- Joins a forearm cuff to a hand shell on the thumb's side of a prosthesis, turns freely on both, and ends the wrist's travel.
- Datum: the cuff pivot, x forward, z up, wrist straight. The hand pivot is at (44, −15).
- At each pivot a post 9 mm in diameter stands 3 mm out of a flat face. A shoulder screw, 5 mm in diameter, sits on its end; the underside of its head is 5 mm above the face.
- Stop grooves in those faces, 5.5 mm wide and 3.2 mm deep. Cuff: centreline radius 15, from −90° to −55°. Hand: radius 10, from −147° to −78° (angles from forward, upward positive).
- Travel wanted: 25° at the cuff, 55° at the hand.
- Round the hand pivot a recess leaves a radius of 7.6 mm, and 15 mm toward the groove.
- Load: 4 Nm at either stop.
- Skin, sweat, rain. 120 a year, each to one wearer's scan.

Every link follows its wearer's scan, so a mould would serve once; I have it sintered in PA12. That also lets the stop lugs grow out of the plate.

The plate is 4 mm thick and runs 0.7 mm off the shells' faces, which leaves 0.3 mm under the screw heads. It turns on the posts in 9.3 mm bores, and the screws pass through 5.6 mm holes, so they only keep it on.

Between the pivots the arm is at least 15 mm deep: 4 Nm / (4 × 15² / 6) = 27 MPa. The front eye, of 7.2 mm radius, stands 0.7 mm proud of its top edge, and the lobe under the front lug up to 0.4 mm proud of its lower one; both meet the arm in blunt inside corners. At the lobe's corner the arm is 18 mm deep: 4 Nm / (4 × 18² / 6) = 19 MPa.

The lugs sit at −80° on the cuff's radius and −120° on the hand's. They are 5 mm wide, 8 mm long and 3.6 mm high, so they reach 2.9 mm into the grooves. At the hand, 4 Nm puts 400 N on a lug: 12 MPa of shear over its 35 mm² root. The push acts 2.15 mm off the plate, and the root's section modulus is 37 mm³: 400 × 2.15 / 37 = 23 MPa of bending. Sintered PA12 breaks at about 45 MPa.

The model, in OpenSCAD:

```openscad
/*
Far link, on the thumb's side: x forward, y toward the thumb, z up.

The brief's datum, the cuff pivot, lies at x = -39.5, z = 50.5 here, and the plate's inner face at y = 51.5.
*/

$fn = 96;
eps = 0.01;

CUFF_PIVOT = [-39.5, 50.5];     // (x, z)
SHELL_PIVOT = [4.5, 35.5];
LINK_FACE = 51.5;               // inner face of the link
WRIST_T = 4;
PIVOT_GAP = 0.7;
PIVOT_PLAY = 0.3;
PIVOT_POST = [9, 3];            // diameter, length
PIVOT_SHOULDER = 5;             // diameter
CUFF_LUG = [15, -80];           // radius and angle about the pivot
SHELL_LUG = [10, -120];
LUG_W = 5;
LUG_RUN = 3;
LUG_H = 3.6;
FAR_LINK = [[-46.5, 56.8], [-34, 57.2], [-24, 50], [9, 41], [3, 22.5],
            [-18, 32.5], [-25, 29], [-45, 29], [-46.5, 42]];
LINK_END_R = 7.2;               // radius of the front eye
LINK_SEAM = [1.1, 1.7, 0.4];    // seam: from and to inside the edge, depth

inner = LINK_FACE;
outer = inner + WRIST_T;

function polar(radius, angle, centre = [0, 0]) =
    centre + radius * [cos(angle), sin(angle)];

function unit(v) = v / norm(v);

// Points of the arc that rounds corner p between its neighbours a and b.
function corner(a, p, b, radius, steps = 24) =
    let (u = unit(a - p), v = unit(b - p),
         angle = acos(u * v),
         back = min(radius / tan(angle / 2), 0.47 * norm(a - p), 0.47 * norm(b - p)),
         centre = p + unit(u + v) * back / cos(angle / 2),
         from = p + u * back - centre,
         to = p + v * back - centre,
         sweep = 180 - angle)
    [for (i = [0 : steps])
        centre + (from * sin(sweep * (1 - i / steps)) + to * sin(sweep * i / steps)) / sin(sweep)];

// A polygon through points, its corners rounded as far as their sides allow.
module outline(points, radius) {
    n = len(points);
    polygon([for (i = [0 : n - 1])
        each corner(points[(i + n - 1) % n], points[i], points[(i + 1) % n], radius)]);
}

// A side view (x, z) drawn out across the hand.
module side_prism(y0, y1) {
    translate([0, y1, 0])
        rotate([90, 0, 0])
            linear_extrude(y1 - y0)
                children();
}

// Half the angle of the arc that a stop lug covers.
function lug_half(lug) = LUG_RUN / 2 / lug[0] * 180 / PI;

module arc_slot(pivot, lug, width) {
    half = lug_half(lug);
    steps = 8;
    translate(pivot)
        rotate(lug[1]) {
            polygon(concat(
                [for (i = [-steps : steps]) polar(lug[0] + width / 2, half * i / steps)],
                [for (i = [-steps : steps]) polar(lug[0] - width / 2, -half * i / steps)]));
            for (a = [-half, half])
                rotate(a)
                    translate([lug[0], 0])
                        circle(d = width);
        }
}

module shape() {
    outline(FAR_LINK, 6);
    hull() {
        translate(SHELL_PIVOT)
            circle(LINK_END_R);
        for (s = [-1, 1])
            translate(polar(SHELL_LUG[0], SHELL_LUG[1] + s * lug_half(SHELL_LUG), SHELL_PIVOT))
                circle(LUG_W / 2 + 0.3);
        translate(SHELL_PIVOT - [6, 0])
            circle(5);
    }
}

module seam() {
    side_prism(outer - LINK_SEAM[2], outer + eps)
        difference() {
            offset(r = -LINK_SEAM[0]) shape();
            offset(r = -LINK_SEAM[1]) shape();
        }
}

// Stepped bore for a pivot, open on both faces.
module pivot_bore(pivot) {
    y = inner - PIVOT_GAP;
    side_prism(y, y + 6)
        translate(pivot)
            circle(d = PIVOT_SHOULDER + 2 * PIVOT_PLAY);
    side_prism(y, y + PIVOT_POST[1] + PIVOT_PLAY)
        translate(pivot)
            circle(d = PIVOT_POST[0] + PIVOT_PLAY);
}

difference() {
    union() {
        side_prism(inner, outer)
            shape();
        side_prism(inner - LUG_H, inner + 1) {
            arc_slot(CUFF_PIVOT, CUFF_LUG, LUG_W);
            arc_slot(SHELL_PIVOT, SHELL_LUG, LUG_W);
        }
    }
    seam();
    for (pivot = [CUFF_PIVOT, SHELL_PIVOT])
        pivot_bore(pivot);
}
```
